Upper hull of a pool cleaner, used in sun and chlorinated water; 30,000 a year. Datum: floor, mid-plan; nose toward −y.

- Stands on the lower hull's 290 × 314 mm rim at z 41, round a lip reaching z 47.
- Seals on the filter frame at z 67.5, along a 200 mm square with R30 corners.
- Sealed pod, flange 152 × 116, hangs by ears at (±80, ±26), tops at z 135.5. Its propeller guards reach y ±98.2 and rise through the floor to z 138.4.
- Nozzles seat at y ±100.8 round 46 mm ducts, z 110.
- Wheels, Ø80, turn about y 12, z 40.
- Fin pivots at x −102.5, y −1, z 143, and stops at ±30°.
- Deck and handle stand at z 138. Deck screws: (±59, ±80), with a 50 × 32 × 46 foam float below each. Handle screws: (±94.5, 21), (±92, 57), (±88, 82), carrying a 60 N pull, mostly aft. Screws of the deck's trim: (±33, −105), (±87.5, −42).
- Side latches catch at x ±142.5, y 12, z 100. Their feet hinge at x ±148, y −45 and 69, z 41.

One ASA moulding joins all these interfaces, so their positions don't depend on a stack of pieces. ASA keeps its colour and toughness in sun. The flanks are 3.4 mm thick, and the floor under deck and handle is 2.5 mm.

A closed rib, 1.8 mm thick at its foot, comes down from that floor to the filter frame. It makes the suction chamber, and the nozzles seat on it, so water from the tray reaches the ducts only through the filter. A small shelf under each nozzle takes its screws from below.

The wheel arches have a 44 mm radius, which leaves 4 mm round the wheels. The ends of the fin's slot are its stops. Posts 26 mm long carry the floats, and the deck's screws go up through them, so no screw shows on top.

The core forms the inside and the arches. Slides are needed only for the two outlets and the fin's slot.

The part in CadQuery (millimetres):

```python
"""Shell."""

import math
import cadquery as cq

WALL = 3.4  # shell and chassis
GAP = 0.3  # between mouldings
DRAFT, LEAST_DRAFT = math.tan(math.radians(0.7)), math.tan(math.radians(0.52))
BOSS_D, PILOT_D, CLEAR_D = 6.4, 2.3, 3.2  # for 2.9 screws
UP = (0, 0, 1)
DOWN = (0, 0, -1)
ACROSS = (1, 0, 0)
SKIRT_Z, SKIRT_TOP, LEDGE_Z = 41, 62, 67
SKIRT = [(0, -156), (47, -155), (93, -148), (128, -128), (143, -89), (146, -44), (146, 2), (146, 44), (138, 82), (116, 116), (85, 143), (44, 157), (0, 160)]
LEDGE = [(0, -152), (46, -150), (90, -143), (123, -123), (137, -86), (140, -43), (141, 2), (140, 43), (133, 80), (112, 112), (82, 138), (43, 152), (0, 155)]
SWOOSH = [(0, -148, 88), (45, -146, 88), (89, -140, 85), (121, -121, 81), (132, -85, 81), (132, -43, 89), (127, 1, 106), (124, 41, 116), (120, 77, 119), (107, 107, 117), (81, 125, 115), (41, 132, 114), (0, 133, 114)]
SHOULDER = [(0, -137, 147), (42, -135, 147), (82, -130, 146), (108, -113, 143), (116, -81, 141), (116, -42, 139), (114, 0, 137), (111, 38, 136), (105, 72, 136), (95, 99, 136), (75, 114, 136), (38, 118, 136), (0, 119, 136)]
BROW = [(0, -131, 156), (40, -129, 155), (76, -123, 154), (99, -107, 153), (107, -77, 152), (107, -40, 152), (104, 0, 151), (100, 36, 149), (95, 67, 148), (87, 91, 146), (69, 107, 145), (36, 111, 146), (0, 112, 146)]
WELL = [(0, -112, 160), (36, -109, 159), (67, -102, 158), (86, -87, 157), (92, -64, 158), (92, -34, 158), (90, 0, 158), (88, 33, 156), (86, 63, 154), (80, 86, 152), (64, 97, 151), (33, 100, 152), (0, 100, 153)]
SCOOP = [0, 0, 0, 0, 0, -1, -2, -2.5, -2, -1, -0.5, 0, 0]  # hollow of the flank under the swoosh
SWELL = [0, 0, 1, 2, 0, -1, 0, 0.5, 1, 1, 0.5, 0, 0]  # fullness above it
BLENDS = [2, 2, 3, 3, 4]  # how far each crease is rounded, from the skirt's top to the brow
PLATE_Z, PLATE = 138, 2.5  # floor under deck and handle
PLATE_UNDER = PLATE_Z - PLATE
SEAM_Y, FIN_SEAM_Y = 4, 11  # where the handle begins, on the right and on the fin's side
TAIL_BAND = [(80, 86, 2), (74.5, 106, 0), (64.5, 133, 0)]  # shell that stands between the handle's arms
WHEEL_Y = 12
FENDER = [(61.5, 30, 0), (60.5, 83, 4), (42, 84, 8), (0, 115, 56)]  # (y from the wheel's axis, z, radius)
FENDER_X, FENDER_LEAN, ARCH_R = 147, 1, 44
CHAMBER, CHAMBER_R, CHAMBER_RIB = 100, 30, 1.8  # rib round the suction chamber
BULKHEAD_Y = 100.8  # where the nozzles seat on that rib
DECK_SCREWS, DECK_SEAT = [(x, y) for x in (-59, 59) for y in (-80, 80)], 146.5
TRIM_SCREWS = [(-33, -105), (33, -105), (-87.5, -42), (87.5, -42)]
FLOAT_POST_D = 9.6
FLOAT_POST_L = 26
HANDLE_SCREWS = [(side * x, y) for side in (1, -1) for x, y in ((94.5, 21), (92, 57), (88, 82))]
AXIS_Z = 110
DUCT_D = 46
TAIL_FACE = ((150, 66), (108, 146), 330)
NOSE_WINDOW = [(65, 70, 18), (88, 144, 1.5)]
NOSE_FLOOR_Y = -122
TAIL_RECESS = [(50, 68.5, 6), (85, 120, 10), (86.5, 175, 0)]
TAIL_TRIM = [(47, 73, 6), (73, 119, 6), (49, 144, 12)]
TAIL_LAP = 1.5
NOZZLE_SCREW_X = 42
NOZZLE_SCREW_Z = 107
HEAD_HOLE = 5.9
OUTLET_SCREW_X, OUTLET_SCREW_OUT, SHELF_Z, SHELF_L = 5, 4.5, 75.5, 9  # up through a shelf of the bulkhead into the nozzle's feet
FIN_Y = -1
FIN_PIVOT_Z = 143
ROCKER_X = -102.5
FIN_SLOT = 18
HINGE_X = 148
FOOT_R = 4.2
LUG_Y = 57
CATCH_X = 142.5
CATCH_Z = 99.9
TUB_X = 121.5
TUB_TOP = 65
WHEEL_D = 80
WHEEL_Z = WHEEL_D / 2
FRAME_T = 2.5
POD_X = 72
POD_Y = 54
POD_R = 10.5
POD_FLANGE = 4
LID_SCREWS = [(sx * 78, 0) for sx in (1, -1)] + [(sx * x, sy * y) for x, y in ((73, 55), (24, 60)) for sx in (1, -1) for sy in (1, -1)]
POD_HANGERS, HANGER_H = [(x, y) for x in (-80, 80) for y in (-26, 26)], 8


def slab(x0, x1, y0, y1, z0, z1):
    return cq.Workplane(origin=(x0, y0, z0)).box(x1 - x0, y1 - y0, z1 - z0, centered=False)


def posts(places, d, length, way=UP, draft=DRAFT):
    """Round posts, d across at their start, that widen along way."""
    return cq.Workplane().newObject(
        [cq.Solid.makeCone(d / 2, d / 2 + length * draft, length, cq.Vector(*at), cq.Vector(*way)) for at in places]
    )


def pilots(places, length, way=UP):
    """The holes for thread-forming screws, from their mouths inward."""
    return posts(places, PILOT_D + 0.08, length, way, -LEAST_DRAFT)


def flanks(shape):
    """A shape drawn about the right wheel's axis, in its place on both sides."""
    return shape.translate((0, WHEEL_Y, 0)).mirror("YZ", union=True)


def both(half):
    """The corners of a right half, and of its mirror image."""
    return [*half, *[(-c[0], *c[1:]) for c in half[::-1] if c[0]]]


def outline(corners, place, grow=0.0):
    """A closed wire through corners (u, v, radius), anticlockwise, grown outward; place(u, v) sets it in space."""
    bends = []
    for before, (u, v, radius), after in zip(corners[-1:] + corners, corners, corners[1:] + corners[:1]):
        come = (cq.Vector(u, v) - cq.Vector(*before[:2])).normalized()
        go = (cq.Vector(*after[:2]) - cq.Vector(u, v)).normalized()
        turn = math.atan2(come.cross(go).z, come.dot(go))
        out = cq.Vector(come.y + go.y, -come.x - go.x).normalized()
        corner, hand = cq.Vector(u, v) + out * (grow / math.cos(turn / 2)), math.copysign(1, turn)
        r = max(radius + hand * grow, 0.4) if radius else 0
        leg, rise = r * math.tan(abs(turn) / 2), r / math.cos(turn / 2) - r
        bend = [corner - come * leg, corner - out * (hand * rise), corner + go * leg] if r else [corner]
        bends.append([cq.Vector(*place(p.x, p.y)) for p in bend])
    edges = []
    for bend, following in zip(bends, bends[1:] + bends[:1]):
        if len(bend) == 3:
            edges.append(cq.Edge.makeThreePointArc(*bend))
        edges.append(cq.Edge.makeLine(bend[-1], following[0]))
    return cq.Wire.assembleEdges(edges)


def level(axis, at):
    """Sets (u, v) on the plane square to that axis: (y, z) for x, (x, z) for y, (x, y) for z."""
    return {"x": lambda u, v: (at, u, v), "y": lambda u, v: (u, at, v), "z": lambda u, v: (u, v, at)}[axis]


def prism(corners, axis, start, end, grow=0.0, draft=0.0):
    """An outline drawn along an axis; with draft it widens from start to end."""
    first = outline(corners, level(axis, start), grow)
    if draft:
        last = outline(corners, level(axis, end), grow + draft * abs(end - start))
        return cq.Workplane(obj=cq.Solid.makeLoft([first, last], True))
    return cq.Workplane(obj=cq.Solid.extrudeLinear(first, [], cq.Vector(*level(axis, end - start)(0, 0))))


def tangents(half):
    full = [cq.Vector(-half[1].x, half[1].y, half[1].z), *half, cq.Vector(-half[-2].x, half[-2].y, half[-2].z)]
    return [(b - a).normalized() for a, b in zip(full, full[2:])]


def inset(half, by, z):
    """A half plan, moved inward and set at a height."""
    plan = [cq.Vector(*p[:2]) for p in half]
    return [cq.Vector(p.x - by * t.y, p.y + by * t.x, z) for p, t in zip(plan, tangents(plan))]


def ring(half):
    """A smooth closed curve through a right half and its mirror image."""
    points = half + [cq.Vector(-p.x, p.y, p.z) for p in half[-2:0:-1]]
    count = len(points)
    curve = cq.Edge.makeSpline(points, periodic=True, parameters=[float(k) for k in range(count + 1)])
    slopes = [cq.Vector(curve._geomAdaptor().DN(k, 1)) for k in range(count)]
    arcs = [[(k + j) % count for j in range(3)] for k in range(1, count, 2)]
    return cq.Wire.assembleEdges(
        [
            cq.Edge.makeSpline([points[k] for k in arc], [slopes[arc[0]], slopes[arc[-1]]], parameters=[0.0, 1.0, 2.0], scale=False)
            for arc in arcs
        ]
    )


def band(wires, ruled):
    """The four-sided faces between closed curves, without the ends."""
    return [face for face in cq.Solid.makeLoft(wires, ruled).Faces() if len(face.Edges()) == 4]


def skin(wall):
    """The shell's flanks as a solid, wall inside their outer face."""
    creases = [inset(SKIRT, 0, SKIRT_Z), inset(SKIRT, 0.6, SKIRT_TOP), inset(LEDGE, 0, LEDGE_Z)]
    creases += [[cq.Vector(*p) for p in crease] for crease in (SWOOSH, SHOULDER, BROW, WELL)]
    creases[-1] = [p + (p - q).normalized() * 5 for p, q in zip(creases[-1], creases[-2])]
    net = [creases[0]]
    for low, high, bulge in zip(creases, creases[1:], (None, None, SCOOP, SWELL, None, None)):
        along = tangents(low)
        net += [
            [(a + b) * 0.5 + t.cross(b - a).normalized() * (2 * bulge[i] if bulge else 0) for i, (a, b, t) in enumerate(zip(low, high, along))],
            high,
        ]
    rows = []
    for k, row in enumerate(net):
        rows.append([])
        for i, (p, t) in enumerate(zip(row, tangents(row))):
            normals = [t.cross(net[j + 1][i] - net[j][i]).normalized() for j in (max(k - 1, 0), min(k, len(net) - 2))]
            rows[-1].append(p - (normals[0] + normals[1]) * (wall / (1 + normals[0].dot(normals[1]))))
    rows[0] = [cq.Vector(p.x, p.y, SKIRT_Z - wall) for p in rows[0]]
    joints = [rows[0]]
    for k in range(1, len(rows) - 2):
        crease, middle, blend = (rows[k + 1], rows[k], BLENDS[k // 2]) if k % 2 else (rows[k], rows[k + 1], BLENDS[k // 2 - 1])
        joints.append([c + (m - c) * min(blend / (m - c).Length, 0.6) for c, m in zip(crease, middle)])
    joints.append(rows[-1])
    wires = [ring(joint) for joint in joints]
    faces = []
    for k, control in enumerate(rows[1:-1]):
        middle = [(a + c * 2 + b) * 0.25 for a, c, b in zip(joints[k], control, joints[k + 1])]
        straight = k in (0, 2, 8, 10)
        faces += band([wires[k], wires[k + 1]] if straight else [wires[k], ring(middle), wires[k + 1]], straight)
    lid = ring(inset([p.toTuple() for p in joints[-1]], 6, 178 - wall))
    faces += [*band([wires[-1], lid], True), cq.Face.makeFromWires(lid), cq.Face.makeFromWires(wires[0])]
    return cq.Workplane(obj=cq.Solid.makeSolid(cq.Shell.makeShell(faces)).fix())


def behind_tail(depth):
    """All that lies depth or more behind the tail's leaning, curved face."""
    low, high, radius = cq.Vector(0, *TAIL_FACE[0]), cq.Vector(0, *TAIL_FACE[1]), TAIL_FACE[2]
    slant = (high - low).normalized()
    inward = cq.Vector(1, 0, 0).cross(slant)
    plane = cq.Plane(low + inward * radius - slant * 140, xDir=(1, 0, 0), normal=slant)
    return cq.Workplane(plane).circle(radius - depth).extrude(320)


def inboard_of(x, lean):
    """All that lies inboard of a side face, which is at x at the skirt's height and leans in."""
    slope = math.tan(math.radians(lean))
    return prism([(60, 0, 0), (x + SKIRT_Z * slope, 0, 0), (x - (130 - SKIRT_Z) * slope, 130, 0), (60, 130, 0)], "y", -90, 90)


def handle_seat(wall):
    """What the handle takes out of the shell's top."""
    floor = PLATE_Z - wall
    behind_seams = [(-140, FIN_SEAM_Y, 0), (0, FIN_SEAM_Y, 0), (0, SEAM_Y, 0), (140, SEAM_Y, 0), (140, 140, 0), (-140, 140, 0)]
    return prism(behind_seams, "z", floor, 190, wall, DRAFT).cut(prism(both(TAIL_BAND), "z", floor - 1, 191, -wall, -DRAFT))


def deck_seat(wall):
    """What the deck takes out of the shell's top."""
    floor = PLATE_Z - wall
    plans = [ring(inset(WELL, -wall, floor)), ring(inset(WELL, -wall - DRAFT * (190 - floor), 190))]
    return cq.Workplane(obj=cq.Solid.makeLoft(plans, True))


def shell_form(wall):
    """The whole shell as a solid, wall inside its outer face."""
    fender = (
        prism(both(FENDER), "x", 105, 160, -wall)
        .intersect(inboard_of(FENDER_X - wall, FENDER_LEAN))
        .intersect(slab(0, 200, -90, 90, SKIRT_Z - wall, 130))
    )
    return (
        skin(wall)
        .union(flanks(fender))
        .cut(handle_seat(wall * PLATE / WALL))
        .cut(deck_seat(wall * PLATE / WALL))
        .cut(prism(both(TAIL_RECESS), "y", 90, 180, wall).cut(behind_tail(wall)))
    )


def wheel_openings():
    """Wheel arches, and notches for the latches' feet."""
    cuts = cq.Workplane("YZ", origin=(TUB_X, 0, WHEEL_Z)).circle(ARCH_R).extrude(160 - TUB_X)
    for y in (-LUG_Y, LUG_Y):
        cuts = cuts.union(slab(HINGE_X - 6, 160, y - 8.5, y + 8.5, SKIRT_Z - 8, SKIRT_Z + FOOT_R + 1))
    return flanks(cuts)


def nose_window():
    return prism(both(NOSE_WINDOW), "y", -BULKHEAD_Y, -200).cut(slab(-100, 100, NOSE_FLOOR_Y + 4, 0, PLATE_UNDER - 0.5, 170))


def tail_window():
    # it stops at the wall of the deck's well
    return prism(both(TAIL_TRIM), "y", BULKHEAD_Y, 200, -TAIL_LAP).cut(deck_seat(PLATE))


def nozzle_holes():
    """Ducts and holes for the screws' heads, through nose and tail."""
    return (
        cq.Workplane("XZ")
        .pushPoints([(-NOZZLE_SCREW_X, NOZZLE_SCREW_Z), (NOZZLE_SCREW_X, NOZZLE_SCREW_Z)])
        .circle(HEAD_HOLE / 2)
        .moveTo(0, AXIS_Z)
        .circle(DUCT_D / 2)
        .extrude(CHAMBER + 3, both=True)
    )


def outlet_shelf(low, high):
    """The plan of the shelf under the tail's nozzle, between two heights."""
    return slab(-OUTLET_SCREW_X - 4, OUTLET_SCREW_X + 4, CHAMBER + 0.4, BULKHEAD_Y + SHELF_L, low, high)


def fin_slot():
    """Slot of the fin's rocker, whose ends are its stops."""
    half = [(FIN_SLOT / 2, -7.5, 1), (FIN_SLOT / 2, 6.5, 0), (FIN_SLOT / 2 + 9, 22, 0)]
    return prism([(FIN_Y + y, FIN_PIVOT_Z + z, r) for y, z, r in both(half)], "x", ROCKER_X + GAP, -200)


def deck_screw_holes():
    """Up through the floats' posts."""
    head, tip = DECK_SEAT - PLATE, PLATE_UNDER - FLOAT_POST_L
    hole = (
        cq.Workplane("XZ")
        .polyline([(0, tip), (3.4, tip), (3, head), (CLEAR_D / 2, head), (CLEAR_D / 2, DECK_SEAT), (0, DECK_SEAT)])
        .close()
        .revolve(360, (0, 0, 0), (0, 1, 0))
    )
    return cq.Workplane().newObject([hole.val().moved(cq.Location(cq.Vector(x, y, 0))) for x, y in DECK_SCREWS])


def make_room():
    """The hollow of the shell."""
    foot = TUB_TOP + FRAME_T
    # rib round the suction chamber, which presses on the filter frame
    square = both([(CHAMBER, -CHAMBER, CHAMBER_R), (CHAMBER, CHAMBER, CHAMBER_R)])
    rib = prism(square, "z", foot, 170, CHAMBER_RIB / 2, LEAST_DRAFT).cut(prism(square, "z", foot, 170, -CHAMBER_RIB / 2, -LEAST_DRAFT))
    # boss of the fin's screw
    boss = prism(
        [(FIN_Y + 2.7, FIN_PIVOT_Z - 3, 2), (FIN_Y + 2.9, 165, 0), (FIN_Y - 2.9, 165, 0), (FIN_Y - 2.7, FIN_PIVOT_Z - 3, 2)],
        "x", ROCKER_X - 0.5, -91,
    )
    return (
        shell_form(WALL)
        .cut(rib)
        .cut(boss)
        # over the tail's shelf no core can reach into the brow
        .cut(outlet_shelf(PLATE_Z, 160))
        # posts of the floats
        .cut(posts([(x, y, PLATE_UNDER - FLOAT_POST_L) for x, y in DECK_SCREWS], FLOAT_POST_D, FLOAT_POST_L + 1))
    )


def floor_opening():
    """For the pod's lid and the guards."""
    z, height = PLATE_UNDER - 1, PLATE + 2
    lid = (
        cq.Workplane(origin=(0, 0, z))
        .rect(2 * (POD_X + POD_FLANGE + 0.7), 2 * (POD_Y + POD_FLANGE + 0.7))
        .extrude(height)
        .edges("|Z")
        .fillet(POD_R + POD_FLANGE)
    )
    guards = cq.Workplane(origin=(0, 0, z)).rect(44, 176).extrude(height).edges("|Z").fillet(5)
    lid_screws = cq.Workplane(origin=(0, 0, z)).pushPoints(LID_SCREWS).circle(BOSS_D / 2 + 0.9).extrude(height)
    screws = cq.Workplane(origin=(0, 0, z)).pushPoints(TRIM_SCREWS + HANDLE_SCREWS).circle(CLEAR_D / 2).extrude(height)
    return lid.union(guards).union(lid_screws).union(screws)


def make_shell():
    outlet_screws = (
        cq.Workplane(origin=(0, 0, SHELF_Z - PLATE))
        .rarray(2 * OUTLET_SCREW_X, 2 * (BULKHEAD_Y + OUTLET_SCREW_OUT), 2, 2)
        .circle(CLEAR_D / 2)
        .extrude(PLATE)
    )
    groove = prism(
        [(CATCH_X - 0.6, CATCH_Z - 0.25, 0), (CATCH_X + 0.7, CATCH_Z - 0.25, 0), (CATCH_X + 2.8, CATCH_Z + 2.75, 0), (CATCH_X - 3.6, CATCH_Z + 2.75, 0)],
        "y", -8, 8,
    )
    return (
        shell_form(0)
        .cut(make_room())
        .cut(wheel_openings())
        .cut(nose_window())
        .cut(tail_window())
        .cut(nozzle_holes())
        .cut(fin_slot())
        .cut(pilots([(ROCKER_X, FIN_Y, FIN_PIVOT_Z)], 8.5, ACROSS))
        .cut(floor_opening())
        .union(outlet_shelf(SHELF_Z - PLATE, SHELF_Z).mirror("XZ", union=True))
        .cut(outlet_screws)
        # seats of the deck and bosses of the pod
        .union(posts([(x, y, DECK_SEAT) for x, y in DECK_SCREWS], FLOAT_POST_D, DECK_SEAT - PLATE_Z + 1, DOWN))
        .union(posts([(x, y, PLATE_Z + HANGER_H) for x, y in POD_HANGERS], 6, HANGER_H + 1, DOWN))
        .cut(deck_screw_holes())
        .cut(pilots([(x, y, PLATE_UNDER) for x, y in POD_HANGERS], PLATE + HANGER_H))
        # grooves for the latches' beads
        .cut(flanks(groove))
    )


result = make_shell()
```
